Back half of a toy robot's round body; 60,000 a year, indoors. Datum: body centre, y rearward, z up; mm.

- Front half: seam y 0, outline ±46.5 wide, +45/−47.5 high, superellipse power 2.4. Rebates at x ±44, z −13, 1.2 under the skin, 2.2 deep. Bosses 5.4 across end at y −13, (x, z) = (±33.5, 6), (±8, −29.5); 2.6 screws.
- Head: neck 50 × 36, groove at z 26, 2.3 wide at the seam and 2.8 at the back edge of its flanges, which are 57 × 43; lifts with 35 N. Its round underside starts at z 29.
- Arms: 13.2 pivots at (±44.5, 17.5), rising 15.5° outward; 16.4 flanges start 3.6 inboard. A rubber ring on each pivot, 14 across and 1.8 inboard, is squeezed by a sixth in a 13.5 hole.
- Hip plate: rear edge y 23, z −14.7 to −12.3; open at the rear over x ±11, where the battery slides in.
- Feet: domes 76 × 125 at x ±47.5, tops z −17.5.
- Switch lever: (−7.5, −0.7), 2 × 1.5, travel 2, tip y 42.9.
- Charging plug: 11 × 7 at (7.5, −1.6).
- Battery: rear face y 18.5, z −15.8; must not slide out.

The piece closes the body and traps the neck, the arms and the hip plate in one move, so everything it grips must find its place by itself.

It is ABS, injection moulded and parted at the seam, with a 2.4 wall. A 2 mm shelf across the full width enters the neck's groove. Draft thickens it to 2.4 at the flange's back edge, where the groove is 2.8. It overlaps the flange by 3.3 all round, and two ribs brace it to the back wall against the 35 N. Shelf, shoulder holes and the two forks for the hip plate are chamfered as lead-ins.

Four hollow posts, 8 across, reach forward and cup the front bosses by 1.5, which aligns the halves. The screw heads sit deep inside them on 2 mm of plastic. A 1 mm tongue at each side keeps the seam flush.

The lever's slot is 5.5 × 3 and the plug's opening 12 × 8, both cut along the mould's draw. A rib ends 1 mm behind the battery and stops it from sliding out.

The model, in build123d:

```python
"""Torso rear."""

import math
from functools import cache
from build123d import *

WALL = 2.4  # shells
RIB = 1.3
DRAFT = 0.6
PLAY = 0.15
LEAD_IN = 0.5  # where the rear torso finds the neck, the arms and the hip bridge
LIP, LIP_HIGH = 1, 2  # the tongue in each seam
FAR = 70  # a feature that runs on until it meets the shell
BOSS = 5.4
CLEAR = 2.9
WELL = 5.4
SEAT = 2
JOINT_Y = -13  # where the rear shells' screw wells meet the front shells' bosses
SPIGOT = 1.5  # how far the torso's wells cup their bosses
BOARD = 1.6
NECK = (25, 18)
NECK_FLANGE = (28.5, 21.5)
NECK_Z = 82
TORSO_Z = 56
TORSO = (46.5, 42, 45, 47.5, 2.4, 2.4)
TORSO_RIM, TORSO_RIM_SLOPE, TORSO_MOUTH = 31.7, 3, (34.1, 29.1)
BIB_HIGH, BIB = 1.8, [(-47, 21, 26.5, 40), (-31, 17.5, 34.5, 52), (-5, 17.5, 37.5, 56)]  # the front half's raised chest, absent from this half, and its sloping border: y, then middle z and half axes
COLLAR = (37, 38.5, 12.2)
TORSO_SCREWS = [(s * x, z) for s in (1, -1) for x, z in ((33.5, 6), (8, -29.5))]
TORSO_LIPS = [(44, -13, 12, 8)]
SHELF, SHELF_RIB_X, SHELF_RIB_DEEP = 2, 9, 4.5  # it runs from wall to wall and holds the neck
BRIDGE_Z = 41.3
BRIDGE = (80, 46)
BRIDGE_RIB_X = 24
BRIDGE_GRIP = 4
CELL = (20, 37, 7)
CELL_STOP = (5, 1, 5)  # a rib in the rear torso: its x, its gap behind the cell and its height
MAIN_BOARD_Z = 51.5
SWITCH_AT = (-7.5, 34.6)
SWITCH_BODY = (8.6, 4.5, 4.4)
SWITCH_SLOT = (5.5, 3)
USB_X, USB_MOUTH, USB_OPENING = 7.5, (7.5, 5, 2.5), (12, 8)  # USB Micro-B, with room for a plug body of 11 x 7
SHOULDER = (44.5, 17.5)
SHOULDER_TILT = 15.5
BUSH = 13.5
BUSH_LONG = 3.4
FOOT_X = 47.5
FOOT, SKIRT, SKIRT_DRAFT = (38, 62.3, 26.5, 2.05), (3.6, 12), 1.5  # half width, half length, dome height, fullness
SIDES = (1, -1)  # left, right
AHEAD = (0, -1, 0)
BEHIND = (0, 1, 0)
SHOULDER_PLACES = [Rot(0, 0, turn) * Pos(SHOULDER[0], 0, SHOULDER[1]) * Rot(0, -SHOULDER_TILT, 0) for turn in (0, 180)]


def lean(length, draft=DRAFT):
    return length * math.tan(math.radians(draft))


def pillar(at, way, length, d, draft=DRAFT):
    """A boss or a hole, d across at its start and widening by its draft."""
    place = Plane(at, z_dir=way)
    return Solid.make_cone(d / 2, d / 2 + lean(length, draft), length, place) if draft else Solid.make_cylinder(d / 2, length, place)


def web(at, way, length, wide, high, draft=DRAFT):
    """A rib or a slot, wide (along x) by high at its start and growing by its draft."""
    more = lean(length, draft)
    place = Plane(at, x_dir=(1, 0, 0), z_dir=Vector(1, 0, 0).cross(Vector(way)))
    return Solid.make_wedge(wide, length, high, -more, -more, wide + more, high + more, Plane((-wide / 2, 0, -high / 2))).moved(place.location)


def across(y):
    """A sketch plane at y that has x and z as its axes; it extrudes toward the front."""
    return Plane.XZ.offset(-y)


def quarter(half, high, full, steps=10, last=88):
    """Points on a superellipse, from its widest line to just short of its pole."""
    turns = [math.radians(last * k / steps) for k in range(steps + 1)]
    reach = [(math.cos(t) ** full + math.sin(t) ** full) ** (-1 / full) for t in turns]
    return [(half * r * math.cos(t), high * r * math.sin(t)) for r, t in zip(reach, turns)]


def oval_line(size, grow):
    half, _, up, down, full_up, full_down = size
    return [(r, -z) for r, z in quarter(half + grow, down + grow, full_down)[:0:-1]] + quarter(half + grow, up + grow, full_up)


def oval_profile(size, grow):
    line = oval_line(size, grow)
    with BuildSketch() as profile:
        with BuildLine():
            Spline(*line)
            Polyline(line[-1], (0, line[-1][1]), (0, line[0][1]), line[0])
        make_face()
    return profile.sketch


def loop(points, step, spacing=None):
    """A closed smooth line that starts on the plane of symmetry, along +x."""
    return Wire([Edge.make_spline([*points, points[0]], [Vector(step, 0, 0)] * 2, parameters=spacing or list(range(len(points) + 1)), scale=False)])


def stacked(line, ratio, count=20):
    """A loft through level ellipses, one at each (half width, z) of a line; ratio is their depth over their width."""
    turns = [2 * math.pi * k / count for k in range(count)]
    return Solid.make_loft([loop([Vector(r * math.sin(t), ratio * r * math.cos(t), z) for t in turns], 2 * math.pi * r / count) for r, z in line])


@cache
def oval(size, grow=0):
    """The smooth body of the head, the torso or an arm, made larger all round by grow."""
    return stacked(oval_line(size, grow), (size[1] + grow) / (size[0] + grow))


def seam_strip(size, outer, inner, zones, y0, y1):
    """The tongue or the rebate of a seam: between two depths in the wall, within zones of (x, z, wide, high) on each side."""
    with BuildSketch(across(y0)) as strip:
        add(oval_profile(size, -outer))
        add(oval_profile(size, -inner), mode=Mode.SUBTRACT)
        with BuildSketch(mode=Mode.INTERSECT):
            for x, z, wide, high in zones:
                with Locations((x, z)):
                    Rectangle(wide, high)
        mirror(about=Plane.YZ)
    return [Solid.extrude(face, (0, y1 - y0, 0)) for face in strip.sketch.faces()]


def tongue(size, zones):
    return seam_strip(size, WALL - LIP - 0.1, WALL - 0.1, zones, 0, -LIP_HIGH)


def within(body, features):
    """Bosses and ribs, ended inside a shell's wall."""
    return [solid for feature in features for solid in feature.intersect(body).solids()]


def well_posts(places, y=JOINT_Y, grow=0):
    return [pillar((x, y - grow, z), BEHIND, FAR, WELL + 2 * (RIB + grow)) for x, z in places]


def ties(places, y, way):
    """A rib from each screw post outward to the wall."""
    return [web((0, y, math.hypot(x, z) + 10), way, FAR, 1.2, 20).rotate(Axis.Y, math.degrees(math.atan2(x, z))) for x, z in places]


def well_holes(places, y=JOINT_Y, deep=FAR):
    return [hole for x, z in places for hole in (pillar((x, y + SEAT, z), BEHIND, deep, WELL), pillar((x, y - 1, z), BEHIND, SEAT + 2, CLEAR, 0))]


def both_sides(shape):
    return [shape, shape.mirror(Plane.YZ)]


def ellipse_prism(rows, grow=0):
    """A loft along y through ellipses of (y, middle z, half width, half height)."""
    return Solid.make_loft([Wire([Edge.make_ellipse(a + grow, c + grow, across(y).shift_origin((0, y, z)))]) for y, z, a, c in rows], ruled=len(rows) == 2)


def collar_prism(grow):
    z, a, c = COLLAR
    return ellipse_prism([(-13, z, a - 0.2, c - 0.2), (-50, z, a + 0.4, c + 0.4)], grow)


def over_torso():
    """All that lies above the front half's rim, which rises toward the chin."""
    return web((0, 10, 15), AHEAD, 100, 120, 30, 0).moved(Pos(0, 0, TORSO_RIM) * Rot(-TORSO_RIM_SLOPE, 0, 0))


@cache
def torso_body(grow=0, bib=False):
    """The front half of the torso as a solid."""
    with BuildPart() as body:
        add(oval(TORSO, grow))
        if bib:
            add(oval(TORSO, grow + BIB_HIGH).intersect(ellipse_prism(BIB, 1.7 * grow))[0].cut(collar_prism(-grow)))
        split(bisect_by=Plane.XZ)
    return body.part


@cache
def foot_body(grow=0):
    half, long, high, full = FOOT
    skirt = [(half + grow + lean(SKIRT[1] - z, SKIRT_DRAFT), z) for z in (0, SKIRT[1] / 3, SKIRT[1] * 2 / 3)]
    return stacked(skirt + [(r, SKIRT[1] + z) for r, z in quarter(half + grow, high + grow, full, 12)], (long + grow) / (half + grow))


def torso_openings(grow=0):
    """What the torso leaves open: for the feet, and for the arms' pivots, with a mouth that draws their rings in."""
    feet = [foot_body(0.25 + grow).moved(Pos(s * FOOT_X, 0, -TORSO_Z)) for s in SIDES]
    bush = pillar((-BUSH_LONG - 1, 0, 0), (1, 0, 0), BUSH_LONG + 3, BUSH + 2 * grow, 0)
    mouth = web((0.5 - BUSH_LONG / 2, 0, 0), AHEAD, 4 * LEAD_IN, BUSH_LONG + 3, BUSH + 2 * (LEAD_IN + grow), -25)
    return feet + [opening.moved(place) for place in SHOULDER_PLACES for opening in (bush, mouth)]


def neck_shelf():
    """It lies in the neck's groove, and is chamfered at its nose and round its hole. Ribs brace it to the wall."""
    shelf_z, half = NECK_Z - TORSO_Z, SHELF / 2
    edge = [(0, half - LEAD_IN), (-3 * LEAD_IN, half), (-TORSO[1], half + lean(TORSO[1], 0.5))]
    rings = [(-half - LEAD_IN, 1.5 * LEAD_IN), (LEAD_IN - half, 0), (half - LEAD_IN, 0), (half + LEAD_IN, 1.5 * LEAD_IN)]
    with BuildPart() as shelf:
        with BuildSketch(Plane.YZ):
            Polygon(*[(y, shelf_z + z) for y, z in edge], *[(y, shelf_z - z) for y, z in edge[::-1]], align=None)
        extrude(amount=TORSO[0], both=True)
        add(Solid.make_loft([Wire([Edge.make_ellipse(NECK[0] + PLAY + more, NECK[1] + PLAY + more, Plane((0, 0, shelf_z + z)))]) for z, more in rings], ruled=True), mode=Mode.SUBTRACT)
        add([web((s * SHELF_RIB_X, -NECK_FLANGE[1], shelf_z - (half + SHELF_RIB_DEEP) / 2), AHEAD, FAR / 2, RIB, half + SHELF_RIB_DEEP, 0.5) for s in SIDES])
    return shelf.part


def torso_shell(bib):
    """What the front and the rear torso have in common."""
    bridge_z = BRIDGE_Z + WALL / 2 - TORSO_Z
    bush = web((3 - BUSH_LONG, 0, 0), AHEAD, 20, 6, 30)
    with BuildPart() as shell:
        add(torso_body(0, bib))
        add(torso_body(-WALL, bib), mode=Mode.SUBTRACT)
        with BuildPart(mode=Mode.PRIVATE) as fork:  # it takes the edge of the hip bridge
            add(web((BRIDGE_RIB_X, BRIDGE_GRIP - BRIDGE[1] / 2, bridge_z), AHEAD, FAR / 2, RIB, 10))
            add(web((BRIDGE_RIB_X, -BRIDGE[1] / 2 - 0.1, bridge_z), BEHIND, BRIDGE_GRIP + 1, 4, WALL + 0.1, 1), mode=Mode.SUBTRACT)
            add(web((BRIDGE_RIB_X, BRIDGE_GRIP - BRIDGE[1] / 2 - 3 * LEAD_IN, bridge_z), BEHIND, 4 * LEAD_IN, 4, WALL, 25), mode=Mode.SUBTRACT)
        add(within(torso_body(-WALL / 2, bib), [neck_shelf(), *both_sides(fork.part), *both_sides(bush.moved(SHOULDER_PLACES[0]))]))
        add(torso_openings(), mode=Mode.SUBTRACT)
        add(over_torso(), mode=Mode.SUBTRACT)
        with BuildSketch(Plane.XY.offset(TORSO_RIM - 4)):  # this leaves a land on the rim's inner edge
            Ellipse(*TORSO_MOUTH)
        extrude(amount=8, mode=Mode.SUBTRACT)
    return shell.part


CELL_Z = BRIDGE_Z + WALL - CELL[2]

board_top = MAIN_BOARD_Z + BOARD - TORSO_Z
with BuildPart() as rear:
    add(torso_shell(False), rotation=(0, 0, 180))
    add(tongue(TORSO, TORSO_LIPS))
    add(within(oval(TORSO, -WALL / 2), well_posts(TORSO_SCREWS, JOINT_Y - SPIGOT) + ties([at for at in TORSO_SCREWS if at[1] > 0], 4, BEHIND)))
    add(within(oval(TORSO, -WALL / 2), [web((CELL_STOP[0], CELL[1] / 2 + CELL_STOP[1], CELL_Z + CELL[2] / 2 - TORSO_Z), BEHIND, FAR, RIB, CELL_STOP[2])]))
    add([pillar((x, JOINT_Y, z), AHEAD, 2 * SPIGOT, BOSS + PLAY, 15) for x, z in TORSO_SCREWS], mode=Mode.SUBTRACT)
    add(well_holes(TORSO_SCREWS), mode=Mode.SUBTRACT)
    with BuildSketch(across(FAR)):
        with Locations((SWITCH_AT[0], board_top + SWITCH_BODY[2] / 2)):
            RectangleRounded(*SWITCH_SLOT, 0.8)
        with Locations((USB_X, board_top + USB_MOUTH[2] / 2)):
            RectangleRounded(*USB_OPENING, 2)
    extrude(amount=FAR - 30, mode=Mode.SUBTRACT)

result = rear.part
```
